- Inner wall of an outdoor drone dock's end pedestal; it carries the machine and closes the housing. 600 a year.
- Datum: middle of the inner face's lower edge.
- A cover's end sweeps past 9 mm inside the inner face.
- An 84 mm hub turns through it, 300 up.
- A drive bracket sits on six M6 studs: 86.5 each side, 72, 252 and 326 up.
- Castors below: four M6 each on a 42 square, centred 32 outward and 218 to front and rear.
- Two base rails rest on it 45.5 up, with M4 screws 10 outward, 266 and 324 to front and rear.
- Under each rail seat a 2 mm gusset is welded square to the inner face, 255.5 to 257.5 to front or rear and 4 to 40 up, outside the cover's sweep. It is screwed to the rail and shares the corner's load.
- The housing's strip follows its edge: 223 half-width at the foot, sides leaning in 17.5°, top at 366, corners R18.
- The foot ends behind the housing's 3 mm outer cover, whose face stands 120 outward at the foot and leans in 8°, and behind the 1.5 mm skin of the base's cut corners. Each cut corner's face runs from the housing's outer edge to a point 25 outward, 335 to front or rear and 47 up.
- Also two 5 mm vents 149 each side, 25 up, and 3.5 mm lead holes 127 each side, 288 up.
- Load: 310 N of weight; an end shove puts 21 N m into each rail corner.

Wall, castor foot and rail seats all have to hold their places to one another, so I make them from one 2 mm sheet of 304, laser cut and folded. All folds go outward, which leaves the inner face flat for the passing cover. It is powder coated after welding to the rest of the housing.

The foot reaches 116 mm outward and takes the castor bolts. Below the rails the wall runs on to 333 mm each way, so it stands as a web under both rail seats. The seats are flanges 20 mm wide, and they broaden to 45 mm where the housing's strip is welded across them, because part of each corner's 21 N m passes there. Their screw holes are 5.4 mm, for pressed-in M4 nuts, since nobody can reach behind them later.

The hub's opening is 88 mm, which leaves 2 mm all round for a separate seal to close.

The part in CadQuery (millimetres):

```python
"""Pedestal wall."""

import math
import cadquery as cq


def tan(degrees):
    return math.tan(math.radians(degrees))


CLEAR = {3: 3.4, 4: 4.5, 5: 5.5, 6: 6.6}  # clearance holes, ISO 273
CLINCH = {3: (4.2, 6.3, 1.5), 4: (5.4, 7.9, 2), 5: (6.4, 8.7, 2), 6: (8.7, 11, 4)}  # hole, body, height
THIN, SHEET, PLATE = 1.5, 2, 3  # sheet thicknesses
BASE_Z = 80
BASE_H = 47
BASE_Y = 335
BASE_CORNER_X = 363  # where the cut corner meets the front, at the top
PED_X, PED_THICK, PED_H, PED_FOOT_Y = 338, 120, 366, 223
PED_LEAN, PED_SLOPE, PED_R = 8, 17.5, 18
WING_W, WING_ROOT, WING_FROM = 20, 45, 214  # the flanges that carry the base rails
RAIL_SCREW_X = 10
RAIL_SCREW_Y = (266, 324)
BREATHER_D, BREATHER_AT = 5, (149, 25)
EDGE_LEAD_Z = 288
CASTOR_X, CASTOR_Y, CASTOR_HOLES = 32, 218, 42
AXIS_Z = 380
HUB_D = 84
BRIDGE_STUD_Y = 86.5
BRIDGE_STUD_Z = (26, -48, -228)
SIDES = (1, -1)


def grid(dx, dy, x=0, y=0):
    """The corners of a rectangle, or the ends of a line where one side is 0."""
    return [(x + i * dx / 2, y + j * dy / 2) for i in (SIDES if dx else (0,)) for j in (SIDES if dy else (0,))]


def pedestal_y(z):
    return PED_FOOT_Y - z * tan(PED_SLOPE)


def pedestal_x(z):
    return PED_THICK - z * tan(PED_LEAN)


CORNER_FRONT = cq.Vector(BASE_CORNER_X - PED_X, BASE_Y, BASE_H)
CORNER_SIDE = cq.Vector(pedestal_x(BASE_H), pedestal_y(BASE_H), BASE_H)
CORNER_FOOT = cq.Vector(PED_THICK, PED_FOOT_Y, 0)
CORNER_FACE = cq.Plane(
    origin=CORNER_SIDE,
    xDir=CORNER_FRONT - CORNER_SIDE,
    normal=(CORNER_FOOT - CORNER_SIDE).cross(CORNER_FRONT - CORNER_SIDE),
)


def corner_x(y, z, depth):
    """Where a plane depth under the cut corner's face passes y and z."""
    n, o = CORNER_FACE.zDir, CORNER_FACE.origin
    return o.x - (depth + n.y * (y - o.y) + n.z * (z - o.z)) / n.x


PED_AXIS = AXIS_Z - BASE_Z
CASTOR_BOLT_AT = [p for s in SIDES for p in grid(CASTOR_HOLES, CASTOR_HOLES, CASTOR_X, s * CASTOR_Y)]
RAIL_SCREW_AT = [(RAIL_SCREW_X, s * y) for s in SIDES for y in RAIL_SCREW_Y]
BRIDGE_STUD_AT = [(s * BRIDGE_STUD_Y, z) for z in BRIDGE_STUD_Z for s in SIDES]
EDGE_LEAD_AT = grid(2 * pedestal_y(EDGE_LEAD_Z) - 10, 0, y=EDGE_LEAD_Z)  # a touch-sensing rubber strip, stuck along the inner face's edge, covers both; its lead takes the front one


def make_pedestal_wall():
    """Inner face, with the foot and the two flanges for the base rails folded outward. The housing's strip is welded to all of them."""
    wing_y, wing_z, bend = BASE_Y - THIN - 0.5, BASE_H - THIN, 2 * SHEET
    foot_x = pedestal_x(SHEET) - PLATE - 0.5

    low, top = pedestal_y(bend), pedestal_y(PED_H)
    wall = (
        cq.Workplane("YZ")
        .polyline([(-low, bend), (low, bend), (top, PED_H), (-top, PED_H)])
        .close()
        .extrude(SHEET)
        .faces(">Z")
        .edges("|X")
        .fillet(PED_R)
    )
    wall = wall.union(
        cq.Workplane("YZ").center(0, wing_z / 2).rect(2 * wing_y, wing_z - 2 * bend).extrude(SHEET)
    )
    hub = cq.Workplane("YZ", origin=(0, 0, PED_AXIS))
    wall = (
        wall.cut(hub.circle(HUB_D / 2 + 2).extrude(SHEET))
        .cut(hub.pushPoints(BRIDGE_STUD_AT).circle(6 / 2).extrude(SHEET))
        .cut(cq.Workplane("YZ").pushPoints(EDGE_LEAD_AT).circle(3.5 / 2).extrude(SHEET))
        .cut(
            cq.Workplane("YZ")
            .pushPoints(grid(2 * BREATHER_AT[0], 0, y=BREATHER_AT[1]))
            .circle(BREATHER_D / 2)
            .extrude(SHEET)
        )
    )

    foot_bend = (
        cq.Workplane("XZ")
        .moveTo(0, 2 * bend)
        .lineTo(0, bend)
        .tangentArcPoint((bend, 0), relative=False)
        .lineTo(2 * bend, 0)
        .lineTo(2 * bend, SHEET)
        .lineTo(bend, SHEET)
        .tangentArcPoint((SHEET, bend), relative=False)
        .lineTo(SHEET, 2 * bend)
        .close()
        .extrude(wing_y, both=True)
    )
    tip, heel = corner_x(wing_y, SHEET, THIN + 0.5), corner_x(PED_FOOT_Y + 2, SHEET, THIN + 0.5)
    foot = (
        cq.Workplane("XY")
        .polyline([
            (bend, -wing_y), (tip, -wing_y), (heel, -PED_FOOT_Y - 2), (foot_x, -PED_FOOT_Y),
            (foot_x, PED_FOOT_Y), (heel, PED_FOOT_Y + 2), (tip, wing_y), (bend, wing_y),
        ])
        .close()
        .extrude(SHEET)
    )
    wall = (
        wall.union(foot_bend)
        .union(foot)
        .cut(cq.Workplane("XY").pushPoints(CASTOR_BOLT_AT).circle(CLEAR[6] / 2).extrude(SHEET))
    )

    root = pedestal_y(wing_z - SHEET) + 0.1
    for s in SIDES:
        wing = (
            cq.Workplane("XZ", origin=(0, s * (WING_FROM + wing_y) / 2, 0))
            .moveTo(WING_W, wing_z)
            .lineTo(bend, wing_z)
            .tangentArcPoint((0, wing_z - bend), relative=False)
            .lineTo(0, wing_z - 2 * bend)
            .lineTo(SHEET, wing_z - 2 * bend)
            .lineTo(SHEET, wing_z - bend)
            .tangentArcPoint((bend, wing_z - SHEET), relative=False)
            .lineTo(WING_W, wing_z - SHEET)
            .close()
            .extrude((wing_y - WING_FROM) / 2, both=True)
        )
        # the flanges widen toward the housing's strip
        flange = (
            cq.Workplane("XY", origin=(0, 0, wing_z - SHEET))
            .polyline([(WING_W / 2, s * root), (WING_ROOT, s * root), (WING_W, s * wing_y), (WING_W / 2, s * wing_y)])
            .close()
            .extrude(SHEET)
        )
        wall = wall.union(wing).union(flange)

    return wall.cut(
        cq.Workplane("XY", origin=(0, 0, wing_z))
        .pushPoints(RAIL_SCREW_AT)
        .circle(CLINCH[4][0] / 2)
        .extrude(-SHEET)
    )


result = make_pedestal_wall()
```
